On top of a flow controller's valve housing, a 1/4-28 UNF stud stands 7.5 mm proud through a 6.6 mm hole, and its last 3.7 mm has flats for a spanner. This piece goes on the stud, clamps the housing down with 470 N at a torque of 0.6 Nm, and keeps the stud's setting; it is tightened with a forked key while the spanner holds the flats. It stays outside the gas, in a dry gas box at 5 to 50 °C, is loosened at every overhaul, and 2,000 are needed a year.

The spanner needs the stud's flats free, which leaves 7.5 - 3.7 = 3.8 mm for the nut's height. The nut is round, with a slot across its top for the forked key.

It is turned from 303, a free-cutting stainless steel, which is enough outside the gas. The diameter of 9.5 mm leaves a ring of 37 mm² on the housing round the 6.6 mm hole, so 470 N presses with 13 MPa.

The slot is 1.5 mm wide and 1 mm deep. At 0.6 Nm the key pushes with about 76 N on each side, or 48 MPa on the slot's wall. Below the slot 2.8 mm of full thread remains, three turns. The top edge has a 0.2 mm chamfer.

The model, in CadQuery:

```python
"""Slotted nut."""

import cadquery as cq

UNF_1_4 = (6.35, 0.907, 5.5)
NUT_D = 9.5
NUT_H = 3.8
NUT_SLOT_W = 1.5
NUT_SLOT_DEPTH = 1

nut = (
    cq.Workplane("XY")
    .circle(NUT_D / 2)
    .extrude(NUT_H)
    .faces(">Z")
    .chamfer(0.2)
    .faces(">Z")
    .workplane()
    .hole(UNF_1_4[0])
)

slot = cq.Workplane("XY", origin=(0, 0, NUT_H - NUT_SLOT_DEPTH)).box(
    2 * NUT_D, NUT_SLOT_W, NUT_SLOT_DEPTH, centered=(True, True, False)
)

result = nut.cut(slot)
```
